This wheel is the first of two in series in a clean-water pump. Positions run from the back of its hub toward the inlet.

- Duty: at least 27.5 m of head with the valve shut, and 120 L/min with it open, at 2,830 rpm. It turns anticlockwise seen from the inlet and takes 2.5 N·m.
- Shaft: 14 mm, with a 5 mm key standing 2 mm proud. A 22 mm sleeve bears on the hub at 0 and a 20 mm washer at 18.5 mm.
- Inlet: 40 mm across. The cover round it has a 46.5 mm bore from 17 to 26 mm, where little water may leak back.
- Room: a wall at -2 mm, the collector's wall from 154 mm across, and the cover at 16 mm near the rim.
- It may stand wet all winter and must then turn freely.
- Yearly need: 10,000.

Rim speed decides the head. At 150 mm the rim runs at π × 0.15 × 2,830/60 = 22.2 m/s, and 0.6 × 22.2²/9.81 gives about 30 m, to be tested. That diameter leaves 2 mm to the collector's wall.

The flow is small for such a wheel, so the outlet is only 4 mm wide. Neglecting the vanes, 2 L/s through π × 150 × 4 = 1,885 mm² leaves at 1.1 m/s radially. Six vanes, 3 mm thick, curve back against the rotation.

Shrouds about 3 mm thick close both sides, so water can leak back only round the neck. The neck is 46 mm across and runs with 0.25 mm of play all round. Brass does not rust fast in that gap over a winter.

Closed passages need a core, so the wheel is cast round one, then turned, broached and balanced. The key pushes with 2.5/0.007 = 357 N on about 22 mm² of keyway, or 16 MPa.

The part in build123d (millimetres):

```python
"""First impeller."""

import math
from build123d import *

IMPELLER_R, IMPELLER_L, RIM_L, HUB_L, EYE_R, VANES = 75, 24, 10, 18.5, 20, 6
NECK_R = 23
NECK_Z = 15
KEY_W = 5
KEYWAY_TOP = 9.3
HUB_BORE = 14


def polar(r, angle):
    return r * math.cos(math.radians(angle)), r * math.sin(math.radians(angle))


CUT = Mode.SUBTRACT


def outline(*corners, on=Plane.XZ):
    with BuildSketch(on) as sketch:
        Polygon(*[c[:2] for c in corners], align=None)
        for c in corners:
            if len(c) == 3:
                fillet(sketch.vertices().sort_by_distance((*c[:2], 0))[0], c[2])
    return sketch.sketch


def impeller_passages(hand):
    with BuildPart() as water:  # eye and channels between backward-curved vanes
        revolve(outline((0, HUB_L + 1.5), (11.5, HUB_L + 1.5), (12, 3, 6), (90, 3), (90, 7), (IMPELLER_R, 7), (EYE_R, 12, 4), (EYE_R, 40), (0, 40)))
        with BuildSketch():
            with PolarLocations(0, VANES):
                SlotArc(Edge.make_three_point_arc(polar(26, 0), polar(52, hand * 65), polar(IMPELLER_R + 1, hand * 115)), 3)
        extrude(amount=NECK_Z, mode=CUT)
    return water.part


hand = -1

with BuildPart() as wheel:
    revolve(outline((0, 0), (IMPELLER_R, 0), (IMPELLER_R, RIM_L), (NECK_R, NECK_Z), (NECK_R, IMPELLER_L), (15, IMPELLER_L), (15, HUB_L), (0, HUB_L)))
    add(impeller_passages(hand), mode=CUT)
    Hole(HUB_BORE / 2)
    Box(KEYWAY_TOP, KEY_W, 2 * IMPELLER_L, align=(Align.MIN, Align.CENTER, Align.CENTER), mode=CUT)

result = wheel.part
```
